Two posts of the frame that carries a robot arm need a common footing on a steel deck. The deck is 10 mm thick and has four M10 threads at x ±50, y ±45 mm; their middle is the datum. The posts are 80 x 80 mm steel tubes, centred at x ±115, y -25, and stand upright on your part. When the arm stops hard, one post pulls up with 1.8 kN while the other pushes down as much, and this reverses.

A cabinet is lowered over the frame later. Its floor angles come in to x ±168 mm, so stay inside that. Keys reach the threads straight from above, between the posts. The hall is dry. The other pair of posts stands on the same piece turned round, so we need 400 a year.

The footing has to pass 1.8 kN from each post to threads that lie further in. A flat plate does this: laser-cut mild steel S235, 330 x 150 x 10 mm, with the posts welded on.

The length leaves 10 mm outside each post for the weld, and 3 mm to the floor angles. In y the posts also keep 10 mm to the nearer edge.

The four holes are 11 mm, for M10 screws. A 16 mm head at x 50 ends 17 mm short of the post, so a key turns freely.

The plate bends most along the screws, where two holes leave 128 mm of width. The lever from post to screw line is 65 mm: 1,800 x 65 / (128 x 10² / 6) = 55 MPa, well under the steel's 235. The corners are rounded to 5 mm.

The part in CadQuery (millimetres):

```python
"""Sole plate."""

import cadquery as cq

CLEAR = {2: 2.4, 2.5: 2.9, 3: 3.4, 4: 4.5, 5: 5.5, 6: 6.6, 8: 9, 10: 11, 12: 13.5}
DECK_T = 10
SOLE_L = 330
SOLE_W = 150
SOLE_SCREWS = [(x, y) for x in (-50, 50) for y in (-45, 45)]

result = (
    cq.Workplane("XY")
    .rect(SOLE_L, SOLE_W)
    .extrude(DECK_T)
    .edges("|Z")
    .fillet(5)
    .cut(cq.Workplane("XY").pushPoints(SOLE_SCREWS).circle(CLEAR[10] / 2).extrude(DECK_T))
)
```
